Control electronics sit round the hydraulic cylinder of a prosthetic knee and need a watertight cover that also holds the charging point. From the cylinder's lower pivot, x forward and z along the cylinder:

- The flange's land is at z 48.5, with M2.5 threads at x -30 and 5, y ±25.6, and a soft gasket 3 mm thick.
- An 18 mm round neck with a sealing ring stands at z 114 to 118.5; an 8 mm rod moves through it, and the rod's eye, 11 x 10 mm at its neck, comes down to z 119.4.
- Inside are a 30 mm barrel, with a rib at its back that reaches x -20 and z 102, a 36 x 42 mm board at x 17.6, centred at z 81, and two motors at x -26, y ±10, reaching z 84.

The magnetic charging plug needs two contacts 8 mm apart and two 4 mm magnets 5.2 apart. Two status lights must show. Conditions are IP68, knocks, and -5 to 45 °C; 1,500 a year.

A stiff, tough shell with many small features, at 1,500 a year, suits injection moulding in glass-filled PA6. The wall is 1.6 mm, and up to about 2.2 where a raised field covers the back. At the field's crease, z 75, a core that kept to the shell's own curve would leave 3.4 mm, which would sink and leave voids. So the core follows the crease there and leaves 2.2 mm at most; it still draws downward. The field narrows from 35 mm at the foot to 24 at the top, as the flat of the back does. At 32 mm there, it would reach over the rounded corners, and the wall at its edges would grow to about 3 mm.

The shell is 44 mm wide at its foot and 41.2 at the top, and its back slopes forward above the motors, so the main core draws downward. Four ears reach the flange and stop the screws once the gasket is squeezed from 3 to 2.3 mm, which keeps the pressure on it even.

At the top, a collar 21 mm across goes over the neck. Its 18.2 mm bore has a lead-in and narrows slightly upward to squeeze the sealing ring.

The charging recess leans 18.5° with the sloping back, and a side core forms it together with the slot for the main light. Holes for contacts, magnets and the second light are cut square to that face. The back has no grip slot. A shallow one, 22 x 3.5 mm with its floor at x -41.9, would be only 0.04 to 0.4 mm deep, which gives a fingertip no hold, and would cost a second side core. Nothing here needs it.

The model, in CadQuery:

```python
"""Electronics housing."""

import math
import cadquery as cq

BACK = cq.Vector(-1, 0, 0)
OUTWARD = cq.Vector(0, -1, 0)
SIDES = (-1, 1)
FRAME_HALF = 36  # an ample reach for the raised field
EAR_W = 6
LAND_Z = 48.5
SMALL_CLEAR = 2.9
HOUSING_HOLES = [(x, s * 25.6) for x in (-30, 5) for s in SIDES]
GLAND_NECK_D = 18
GASKET_FITTED = 2.3
GASKET_OVER = 0.5
HOUSING_WALL, HOUSING_FRONT_R, HOUSING_EDGE, HOUSING_EAR_H = 1.6, 7, 2.5, 4.5
HOUSING_ROWS = [  # z, rear x, front x, half width, radius of the rear corners
    (LAND_Z + GASKET_FITTED, -43.5, 28, 22, 6), (68, -42, 27.5, 21.7, 6), (78, -38, 27.2, 21.5, 6.5), (85, -32.5, 27, 21.4, 7.5),
    (96, -25.7, 26.5, 21.2, 9), (110, -20.9, 25.5, 20.9, 10), (121.5, -17.3, 23.5, 20.6, 10)]
FACE_PLATE = [(-17.5, HOUSING_ROWS[0][0], 0), (17.5, HOUSING_ROWS[0][0], 0), (12, 119.5, 5), (-12, 119.5, 5)]  # the raised field on its back; it narrows as the flat between the rounded corners does
FACE_PROUD, FACE_EDGE, FACE_CREASE = 0.6, 0.8, (-41.6, 75)
CREASE_ROOM = [(-40.3, 66, 0), (-31.7, 66, 0), (-31.7, 82.7, 0), (-39.7, 74.4, 2)]  # x, z, radius; hollows the crease from inside, to 2.2 at most
COLLAR_D, COLLAR_BORE, COLLAR_FOOT = 21, GLAND_NECK_D + 0.2, 114.8
RECEPTACLE_AT, RECEPTACLE_LEAN = (-21.9, 0, 107), 18.5
RECEPTACLE = [(-5.5, 11.5, 4), (-5.5, -3, 14), (-2.8, -12.5, 3), (2.8, -12.5, 3), (5.5, -3, 14), (5.5, 11.5, 4)]
RECEPTACLE_FLOOR, LIGHT_V, LIGHT_L, LIGHT_W, LIGHT_H, RADIO_V, RADIO_D, CONTACT_VS, CONTACT_D = -0.4, 6.5, 7, 3, 1.2, -19, 2, (-0.5, -8.5), 2.5
KEEPER_U = 2.6
KEEPER_V = -4.5
KEEPER_D = 4
CHARGE_BOARD_TOP = -3
LEAN = math.radians(RECEPTACLE_LEAN)
PANEL = cq.Plane(RECEPTACLE_AT, OUTWARD, (-math.cos(LEAN), 0, math.sin(LEAN)))


def panel_at(height):
    """The panel's plane, raised by height."""
    return cq.Plane(PANEL.toWorldCoords((0, 0, height)), PANEL.xDir, PANEL.zDir)


def outline(corners, plane, grow=0):
    """A closed wire through the corners (u, v, radius)."""
    wire = cq.Wire.makePolygon([cq.Vector(u, v, 0) for u, v, _ in corners], close=True)
    for u, v, radius in corners:
        if radius:
            corner = min(wire.Vertices(), key=lambda p: (p.Center() - cq.Vector(u, v, 0)).Length)
            wire = wire.fillet2D(radius, [corner])
    if grow:
        wire = wire.offset2D(grow)[0]
    return wire.moved(plane.location)


def extruded(wire, along):
    return cq.Workplane(obj=cq.Solid.extrudeLinear(wire, [], along))


def spaced(a, b, steps):
    return [a + (b - a) * k / steps for k in range(steps + 1)]


def row_at(rows, z):
    """The sizes at z, on curves through the rows that never overshoot them."""
    k = min(max(sum(r[0] <= z for r in rows) - 1, 0), len(rows) - 2)
    rate = lambda i: [(b - a) / (rows[i + 1][0] - rows[i][0]) for a, b in zip(rows[i], rows[i + 1])]
    slope = lambda i: [2 * p * q / (p + q) if p * q > 0 else 0 for p, q in zip(rate(max(i - 1, 0)), rate(min(i, len(rows) - 2)))]
    h = rows[k + 1][0] - rows[k][0]
    t = (z - rows[k][0]) / h
    return [(1 + 2 * t) * (1 - t) ** 2 * a + t * (1 - t) ** 2 * h * p + t * t * (3 - 2 * t) * b + t * t * (t - 1) * h * q for a, b, p, q in zip(rows[k], rows[k + 1], slope(k), slope(k + 1))][1:]


def housing_corners(z, wall=0.0):
    rear, front, half, radius = row_at(HOUSING_ROWS, z)
    rear += wall * math.hypot(1, row_at(HOUSING_ROWS, z + 0.5)[0] - row_at(HOUSING_ROWS, z - 0.5)[0])
    return [(rear, wall - half, radius - wall), (front - wall, wall - half, HOUSING_FRONT_R - wall), (front - wall, half - wall, HOUSING_FRONT_R - wall), (rear, half - wall, radius - wall)]


def housing_skin(wall=0.0):
    sections = [outline(housing_corners(z, wall), cq.Plane.named("XY", (0, 0, z)))
                for z in spaced(HOUSING_ROWS[0][0], HOUSING_ROWS[-1][0] - wall, 9)]
    return cq.Workplane(obj=cq.Solid.makeLoft(sections)).faces(">Z").edges().fillet(HOUSING_EDGE - wall)


def housing_ears():
    ears = (
        cq.Workplane("XY", origin=(0, 0, LAND_Z))
        .pushPoints([(x, 0) for x, _ in HOUSING_HOLES[1::2]])
        .slot2D(2 * HOUSING_HOLES[-1][1] + EAR_W, EAR_W, 90)
        .pushPoints(HOUSING_HOLES)
        .circle(SMALL_CLEAR / 2)
        .extrude(HOUSING_EAR_H)
    )
    seat = outline(housing_corners(HOUSING_ROWS[0][0]), cq.Plane.named("XY", (0, 0, LAND_Z)), GASKET_OVER + 0.3)
    return ears.cut(extruded(seat, cq.Vector(0, 0, GASKET_FITTED)))  # the ears limit the gasket's squeeze


def housing_face():
    back = lambda z: (row_at(HOUSING_ROWS, z)[0] - FACE_PROUD, z)
    foot, top = HOUSING_ROWS[0][0], HOUSING_ROWS[-1][0]
    return (
        cq.Workplane("XZ")
        .moveTo(*FACE_CREASE)
        .spline([back(row[0]) for row in HOUSING_ROWS[3:]], includeCurrent=True)
        .lineTo(0, top)
        .lineTo(0, foot)
        .lineTo(*back(foot))
        .close()
        .extrude(FRAME_HALF, both=True)
        .intersect(extruded(outline(FACE_PLATE, cq.Plane.named("YZ")), BACK * 50))
        .faces()
        .filter(lambda f: f.normalAt().x < -0.5)
        .edges()
        .filter(lambda e: e.Center().z > foot + 1)
        .fillet(FACE_EDGE)
    )


def housing_collar():
    root, roof, radius = (COLLAR_D + 0.3) / 2, HOUSING_ROWS[-1][0] - HOUSING_WALL, HOUSING_WALL / 2
    bulge = radius * math.sqrt(0.5)
    return (
        cq.Workplane("XZ")
        .moveTo(0, COLLAR_FOOT)
        .lineTo(COLLAR_D / 2, COLLAR_FOOT)
        .lineTo(root, roof - radius)
        .threePointArc((root + radius - bulge, roof - radius + bulge), (root + radius, roof))
        .lineTo(root + radius, roof + radius)
        .lineTo(0, roof + radius)
        .close()
        .revolve(360, (0, 0, 0), (0, 1, 0))
    )


def housing_rod_hole():
    top = HOUSING_ROWS[-1][0]
    return (
        cq.Workplane("XZ")
        .polyline([(0, COLLAR_FOOT), ((COLLAR_BORE + 0.6) / 2, COLLAR_FOOT), (COLLAR_BORE / 2, COLLAR_FOOT + 0.5),
                   ((COLLAR_BORE - 0.15) / 2, top), (0, top)])
        .close()
        .revolve(360, (0, 0, 0), (0, 1, 0))
    )


def housing_windows():
    """The charging recess and the status light's slot, which a side core forms."""
    recess = extruded(outline(RECEPTACLE, panel_at(RECEPTACLE_FLOOR)), BACK * 50)
    slot = (
        cq.Workplane(panel_at(RECEPTACLE_FLOOR - LIGHT_H / 2))
        .pushPoints([(0, LIGHT_V)])
        .slot2D(LIGHT_L + 0.4, LIGHT_W, 90)
        .val()
    )
    return recess.union(extruded(slot, BACK * 2).union(extruded(slot, BACK * -2)))


def housing_crease_room():
    """The main core's room behind the crease; it narrows upward, so that the core draws downward."""
    room = extruded(outline(CREASE_ROOM, cq.Plane.named("XZ", (0, FRAME_HALF, 0))), OUTWARD * (2 * FRAME_HALF))
    return room.intersect(extruded(outline(FACE_PLATE, cq.Plane.named("YZ"), -HOUSING_WALL), BACK * 50))


def panel_holes():
    return (
        cq.Workplane(panel_at(CHARGE_BOARD_TOP))
        .pushPoints([(0, RADIO_V)])
        .circle((RADIO_D + 0.1) / 2)
        .pushPoints([(s * KEEPER_U, KEEPER_V) for s in SIDES])
        .circle((KEEPER_D + 0.05) / 2)
        .pushPoints([(0, v) for v in CONTACT_VS])
        .circle(CONTACT_D / 2)
        .extrude(5 - CHARGE_BOARD_TOP)
    )


housing = (
    housing_skin()
    .union(housing_face())
    .union(housing_ears())
    .cut(housing_skin(HOUSING_WALL))
    .cut(housing_crease_room())
    .union(housing_collar())
    .cut(housing_rod_hole())
    .cut(housing_windows())
    .cut(panel_holes())
)

result = housing
```
